- End of a robot's forearm, which carries the bending wrist. Datum: middle of the bending axis; x forward, y along the axis, z up.
- Forearm: face x = −192, 98 mm bore; four M6 at y ±46, z ±40; 6 mm pin at (52, 22).
- Wrist: hub 62 mm wide; its tail sweeps a radius of 123.
- Reducer, −y side: seat y = −46, 63 mm pilot, 79 mm flange, six M4 on a 71 mm circle.
- Bearing, +y side: 65 mm outside, y 40 to 47, free to float.
- Motor: 40 mm square, 102 long, across x = −155; its plate (45 × 76) seats at y = −52 on M4 at z ±29.
- Side covers: faces y = ±60; M4 at (x, z) = (−186, 0), (56, 0), (−168, ±46), (−84, ±46), (2, ±56).
- Connector of the wrist's leads: on the root's end, x = −195, on two M3 at y = 0, z = ±39.5; its body, 18 × 58 mm (y × z), reaches 6 mm in. Leads run on to the motor, and through the +y bearing to the wrist.
- Zero pin: 6 mm, through the +y cheek into the wrist at (x, z) = (24, 34).
- Loads: 180 N m at the root, 70 N m about the axis.
- 400 a year.

Weight out here loads every joint behind it, and the shape has deep rooms, so it is cast in A356, on its side.

The slot is 66 mm wide and leaves 2 mm on each side of the wrist's hub. It ends at x = −126, about 3 mm beyond the sweep of the tail. A 6 mm wall follows, and then the motor's room.

Each cheek is 27 mm deep at its edges. Between the axis and the motor a pocket in its outer side leaves a 7 mm web, which saves metal where little load runs. On the −y side 13 mm remains under the reducer's flange. The 65 mm bearing bore is larger than the 63 mm pilot, so both can be bored in line from the +y side.

A 3 mm spigot at the root centres the fork in the forearm. There 180 N m pulls each of two M6 with 180 / 0.08 / 2 = 1,125 N.

The part in CadQuery (millimetres):

```python
"""Fork."""

import math
import cadquery as cq

STOCK = 3  # on cast faces that are machined
PITCH = {3: 0.5, 4: 0.7, 5: 0.8, 6: 1, 8: 1.25, 10: 1.5, 12: 1.75, 16: 2}
TAP_DRILL = {3: 2.5, 4: 3.3, 5: 4.2, 6: 5, 8: 6.8, 10: 8.5, 12: 10.2, 16: 14}
POINT = 0.3  # a drill's point, in diameters
LEAD_IN = 0.5
PLAY = 0.02  # on the radius of a pilot
TIGHT = 0.02  # a pressed dowel's hole is reamed so much under
TUBE_PILOT_R = 49
FORK_ROOT, FORK_HALF, FORK_HEIGHT, FORK_R = -192, 60, 104, 62
SLOT_HALF, SLOT_END = 33, -126
BELT_CENTRES = 155
BEND_SEAT = -46
BEND_MOTOR_SEAT = -52
BEND_ZERO_AT = (24, 34)  # a pin goes through the +y cheek into the wrist when the bending axis is at zero


def polar(r, angle, centre=(0, 0)):
    return (centre[0] + r * math.cos(math.radians(angle)), centre[1] + r * math.sin(math.radians(angle)))


def rounded(x0, x1, y0, y1, r):
    """The four corner circles of a rounded rectangle."""
    return [(x1 - r, y0 + r, r), (x1 - r, y1 - r, r), (x0 + r, y1 - r, r), (x0 + r, y0 + r, r)]


def centred(width, height, r, at=(0, 0)):
    return rounded(at[0] - width / 2, at[0] + width / 2, at[1] - height / 2, at[1] + height / 2, r)


def side(y):
    """The side view at y: sketch x is x, sketch y is z, and the normal points to -y."""
    return cq.Plane((0, y, 0), (1, 0, 0), (0, -1, 0))


def across(x):
    """The section at x: sketch x is y, sketch y is z, and the normal points to +x."""
    return cq.Plane((x, 0, 0), (0, 1, 0), (1, 0, 0))


def flipped(plane):
    """The same plane seen from behind: sketch x stays, sketch y turns round."""
    return cq.Plane(plane.origin, plane.xDir, plane.zDir * -1)


def tangents(circles, inset=0):
    """For a line drawn anticlockwise round circles (x, y, r), each circle with the angles at which it is met and left. A negative r is a hollow corner."""
    circles = [(x, y, r - inset) for x, y, r in circles]
    leave = [math.degrees(math.atan2(b[1] - a[1], b[0] - a[0]) - math.acos((a[2] - b[2]) / math.dist(a[:2], b[:2]))) for a, b in zip(circles, circles[1:] + circles[:1])]
    return [(c, met, met + ((left - met) % 360 if c[2] > 0 else -((met - left) % 360))) for c, met, left in zip(circles, leave[-1:] + leave[:-1], leave)]


def outline(plane, circles, height=0, inset=0):
    """That line, closed, at a height over a plane."""
    arcs = [[polar(c[2], angle, c) for angle in (met, (met + left) / 2, left)] for c, met, left in tangents(circles, inset)]
    line = cq.Workplane(plane).workplane(offset=height).moveTo(*arcs[-1][2])
    for start, middle, end in arcs:
        line = line.lineTo(*start).threePointArc(middle, end)
    return line.close()


def prism(plane, circles, start, end):
    return outline(plane, circles, start).extrude(end - start)


def drafted(plane, circles, *levels):
    """The solid through one outline at several (height, inset) over a plane."""
    wires = [outline(plane, circles, height, inset).val() for height, inset in levels]
    return cq.Workplane(obj=cq.Solid.makeLoft(wires, True))


def on(part, plane):
    """The part with a workplane for its next features."""
    return part.copyWorkplane(cq.Workplane(plane))


def blind(part, plane, at, d, depth, drill, drilled):
    """Holes of diameter d, with the drill's deeper end below; drilled is how deep the drill's full diameter goes."""
    tool = (
        cq.Workplane("XZ")
        .polyline([(0, 0), (d / 2, 0), (d / 2, -depth), (drill / 2, -depth), (drill / 2, -drilled), (0, -drilled - POINT * drill)])
        .close()
        .revolve(360, (0, 0), (0, 1))
        .val()
    )
    return on(part, plane).pushPoints(at).cutEach(lambda loc: tool.moved(loc), True)


def tapped(part, plane, at, d, depth):
    return blind(part, plane, at, d, depth, TAP_DRILL[d], depth + 3 * PITCH[d])


def fork_outline(root):
    half = FORK_HEIGHT / 2
    return [(0, 0, FORK_R), (-52, half + 30, -30), (root + 5, half - 5, 5), (root + 5, 5 - half, 5), (-52, -half - 30, -30)]


WRIST_COVER_SCREWS = [(-186, 0), (56, 0), *[(x, way * y) for x, y in ((-168, 46), (-84, 46), (2, 56)) for way in (-1, 1)]]
TUBE_SCREWS, TUBE_DOWEL_AT = [(46, -40), (46, 40), (-46, 40), (-46, -40)], (52, 22)
FORK_OUTLINE = fork_outline(FORK_ROOT - 3 - STOCK)
BEND_MOTOR_AT = (-BELT_CENTRES, 0)
BEND_BEARING = (50, 65, 7)  # bore, outside, width
BEND_FLANGE_R = 39.5
BEND_PILOT_R = 31.5
SLOT = rounded(SLOT_END, FORK_R + 20, -SLOT_HALF, SLOT_HALF, 6)

fork = drafted(side(0), FORK_OUTLINE, (-FORK_HALF - STOCK, 0), (0, -1.5), (FORK_HALF + STOCK, 0))
for way in (-1, 1):
    fork = fork.cut(drafted(side(0), rounded(SLOT_END + 4, -52, -34, 34, 12), (way * (SLOT_HALF + 7), 1), (way * (FORK_HALF + STOCK + 1), 0)))

# The cores: the slot with both bores, and the motor's room with the cable way.
fork = (
    fork.cut(prism(cq.Plane.named("XY"), SLOT, -FORK_R - 6, FORK_R + 6))
    .cut(cq.Workplane("XZ").circle(BEND_BEARING[1] / 2 - 6).extrude(FORK_HALF + STOCK + 4, both=True))
    .cut(prism(side(0), centred(46, 68, 6, BEND_MOTOR_AT), -FORK_HALF - STOCK - 4, 42))
    .cut(prism(side(0), centred(45, 50, 4, BEND_MOTOR_AT), 30, FORK_HALF + STOCK + 4))
    .cut(cq.Workplane(across(FORK_ROOT - 10)).circle(33).extrude(-BELT_CENTRES - 15 - (FORK_ROOT - 10)))
)

# The root with its spigot, and both sides
root, spigot = flipped(across(FORK_ROOT)), flipped(across(FORK_ROOT - 3))
sides = [side(-FORK_HALF), flipped(side(FORK_HALF))]
fork = fork.cut(cq.Workplane(root).rect(150, 150).circle(TUBE_PILOT_R - PLAY).extrude(12))
fork = fork.intersect(
    cq.Workplane("XY")
    .box(FORK_R + 8 - (FORK_ROOT - 3), 2 * FORK_HALF, 2 * FORK_R + 16, centered=(False, True, True))
    .translate((FORK_ROOT - 3, 0, 0))
)
for plane in sides:
    fork = tapped(fork, plane, WRIST_COVER_SCREWS, 4, 9)

# The reducer's seat
flange_r, pilot_r = BEND_FLANGE_R + 1, BEND_PILOT_R + PLAY
fork = fork.cut(
    cq.Workplane("XY")
    .polyline([
        (0, -FORK_HALF - 5),
        (flange_r, -FORK_HALF - 5),
        (flange_r, BEND_SEAT),
        (pilot_r + LEAD_IN, BEND_SEAT),
        (pilot_r, BEND_SEAT + LEAD_IN),
        (pilot_r, 1 - SLOT_HALF - 0 if SLOT_HALF < 0 else -SLOT_HALF + 1),
        (0, -SLOT_HALF + 1),
    ])
    .close()
    .revolve(360, (0, 0), (0, 1))
)
fork = on(fork, side(BEND_SEAT)).polarArray(35.5, 30, 360, 6).hole(4, -BEND_SEAT - SLOT_HALF + 1)

# the bearing floats in it, and the seat for the reducer's pilot is bored through it
bearing_r = BEND_BEARING[1] / 2
fork = fork.cut(
    cq.Workplane("XY")
    .polyline([
        (0, FORK_HALF + 5),
        (bearing_r + LEAD_IN, FORK_HALF + 5),
        (bearing_r + LEAD_IN, FORK_HALF),
        (bearing_r, FORK_HALF - LEAD_IN),
        (bearing_r, SLOT_HALF - 1),
        (0, SLOT_HALF - 1),
    ])
    .close()
    .revolve(360, (0, 0), (0, 1))
)

# The recess for the motor's plate
fork = fork.cut(prism(side(BEND_MOTOR_SEAT), centred(50, 80, 6.5, BEND_MOTOR_AT), 0, 12))
fork = on(fork, side(BEND_MOTOR_SEAT)).pushPoints([(-BELT_CENTRES, way * 29) for way in (-1, 1)]).hole(4, -BEND_MOTOR_SEAT - 42 + 1)

fork = tapped(fork, root, TUBE_SCREWS, 6, 16)
fork = blind(fork, root, [(TUBE_DOWEL_AT[0], -TUBE_DOWEL_AT[1])], 6 - TIGHT, 10, 5.8, 11)
fork = tapped(fork, spigot, [(0, 39.5), (0, -39.5)], 3, 9)
fork = on(fork, sides[1]).pushPoints([(BEND_ZERO_AT[0], -BEND_ZERO_AT[1])]).hole(6, FORK_HALF - SLOT_HALF + 1)

result = fork
```
